This part holds the thrust bearings of a small linear actuator and ties its motor to the machine panel. Datum: its front face, on the motor axis.

- Flange in front: spigot 22.97 × 3.5 mm; four M2 screws on 24.4 × 15.6 mm, reaching 4.2 mm in.
- Panel screws: four M2.5 on a 23 mm square, 4.5 mm in. Tie screws from behind: same size and square, 4 mm in.
- Two bearings, 21 mm outside, from 7 to 15 mm. Their outer rings' end faces begin at 19.8 mm; inside that they lie 0.2 mm back.
- Clamping ring M22 × 0.75, whose thread may advance to 6.8 mm.
- Motor bracket, 28 mm square, at 13 mm: recess 24 mm across, 3.7 deep; 2 mm dowel standing out 2.5, 8 mm right and 11.7 above the axis.
- A 16 mm rotor passes through.

Thrust: 280 N forward, 130 N back. Dry indoor air. 1,500 a year.

Everything here hangs on one bore, so I mill the housing from 6061 and cut bearing seat, shoulder and flange recess in one set-up. The rear spigot is then set from that bore.

The shoulder is open to 19 mm. The 16 mm rotor passes, and only the outer ring is touched. The bearings reach 2 mm into the spigot, where the wall is still 1.5 mm.

The ring's thread must be full to 6.8 mm, almost at the bearing. A tap's lead would stop the ring short, so this thread is turned with a single-point tool.

The four M2.5 threads run right through. Panel screws use the front and tie screws the back, with 4.5 mm between their tips. The dowel's hole is 2.02 mm, a free fit, because the spigot does the centring and the dowel only sets the angle.

CAD program (CadQuery, mm):

```python
"""Bearing housing.

Built along z, which points back from its front face; seen from the front, x points right and y down.
Names that end in _Y are stations measured back from the flange's front, 1.5 mm before that face.
"""

import cadquery as cq

PITCH = {2: 0.4, 2.5: 0.45, 3: 0.5}
RUN_OUT = 0.7  # core hole beyond a blind thread
PLAY = 0.03  # comes off the rear spigot
LEAD_IN = 0.3
SEAM = 0.2  # edge break where two housings meet
DOWEL_L, DOWEL_DEEP, DOWEL_SLIP = 6, 3.5, 2.02  # m6, in H7 in the bracket and free in its neighbour
FRAME = 28
MOUNT_PITCH, MOUNT_M = 23, 2.5
FLANGE_T = 1.5
BUFFER_Y = 1.5
BUFFER_T, FLOOR_T = 2, 1.5  # a urethane washer inside the flange, and the flange's floor behind it
FLANGE_SPIGOT_D = 23
FLANGE_SCREWS, FLANGE_M = (24.4, 15.6), 2
FLANGE_TAP = 5.2
HOUSING_L, HOUSING_CORNER = 13, 1.2
SHOULDER_D = 19  # behind the thrust bearings' outer rings
HOUSING_DOWEL, SPIGOT_D, SPIGOT_L = (8, -11.7), 24, 3.5
END_GAP = 0.2
THRUST = (15, 21, 4, 16.8, 19.2)
THRUST_Y = 8.5
RING_M = 22
RING_PITCH = 0.75
RING_NOSE_L = 0.7
RING_TAKE_UP = 0.5
HOUSING_Y = FLANGE_T
THRUST_END_Y = THRUST_Y + 2 * THRUST[2]
FLOOR_Y = BUFFER_Y + BUFFER_T
FLANGE_END_Y = FLOOR_Y + FLOOR_T
RING_THREAD_Y = THRUST_Y - RING_NOSE_L + RING_TAKE_UP  # full to here, so turned: a tap's lead would stop the ring short of the bearings
RING_CORE_Y = RING_THREAD_Y + 1.5 * RING_PITCH
DOWEL_OUT = DOWEL_L - DOWEL_DEEP


def grid(across, along):
    """The four corners of a hole pattern."""
    return [(i * across / 2, j * along / 2) for i, j in ((1, 1), (-1, 1), (-1, -1), (1, -1))]


MOUNT_HOLES = grid(MOUNT_PITCH, MOUNT_PITCH)
FLANGE_HOLES = grid(*FLANGE_SCREWS)


def frame_outline(corner):
    """The motor's square with its corners cut."""
    a, b = FRAME / 2, FRAME / 2 - corner
    return [(a, -b), (a, b), (b, a), (-b, a), (-a, b), (-a, -b), (-b, -a), (b, -a)]


def stepped_bore():
    """The bore from the front face to the rear end, with its lead-ins."""
    flange_r, thread_r, thrust_r, shoulder_r = (d / 2 for d in (FLANGE_SPIGOT_D, RING_M, THRUST[1], SHOULDER_D))
    core_r = (RING_M - RING_PITCH) / 2
    flange_z = FLANGE_END_Y + END_GAP - HOUSING_Y
    thread_z = RING_THREAD_Y - HOUSING_Y
    core_z = RING_CORE_Y - HOUSING_Y
    thrust_z = THRUST_END_Y - HOUSING_Y
    profile = [
        (0, 0),
        (flange_r + LEAD_IN, 0),
        (flange_r, LEAD_IN),
        (flange_r, flange_z),
        (thread_r, flange_z),
        (thread_r, thread_z),
        (core_r, thread_z),
        (core_r, core_z),
        (thrust_r, core_z + core_r - thrust_r),
        (thrust_r, thrust_z),
        (shoulder_r, thrust_z),
        (shoulder_r, end),
        (0, end),
    ]
    return cq.Workplane("XZ").polyline(profile).close().revolve(360, (0, 0), (0, 1))


spigot, end = SPIGOT_D - PLAY, HOUSING_L + SPIGOT_L
rear_spigot = (
    cq.Workplane("XY", origin=(0, 0, HOUSING_L))
    .circle(spigot / 2)
    .extrude(SPIGOT_L)
    .faces(">Z")
    .edges()
    .chamfer(LEAD_IN)
)
# Blind, so that the dowel is shut in between its two holes.
dowel_hole = (
    cq.Workplane("XY", origin=(*HOUSING_DOWEL, HOUSING_L))
    .circle(DOWEL_SLIP / 2)
    .extrude(-(DOWEL_OUT + RUN_OUT))
)

housing = (
    cq.Workplane("XY")
    .polyline(frame_outline(HOUSING_CORNER))
    .close()
    .extrude(HOUSING_L)
    .faces("|Z")
    .edges()
    .chamfer(SEAM)
    .union(rear_spigot)
    .cut(stepped_bore())
)
# the host's screws enter from the front, the tie screws from behind
housing = housing.pushPoints(MOUNT_HOLES).circle(MOUNT_M / 2).cutBlind(HOUSING_L)
# blind threads and their core holes
housing = housing.pushPoints(FLANGE_HOLES).circle(FLANGE_M / 2).cutBlind(FLANGE_TAP)
housing = housing.pushPoints(FLANGE_HOLES).circle((FLANGE_M - PITCH[FLANGE_M]) / 2).cutBlind(FLANGE_TAP + RUN_OUT)
housing = housing.cut(dowel_hole)

result = housing
```
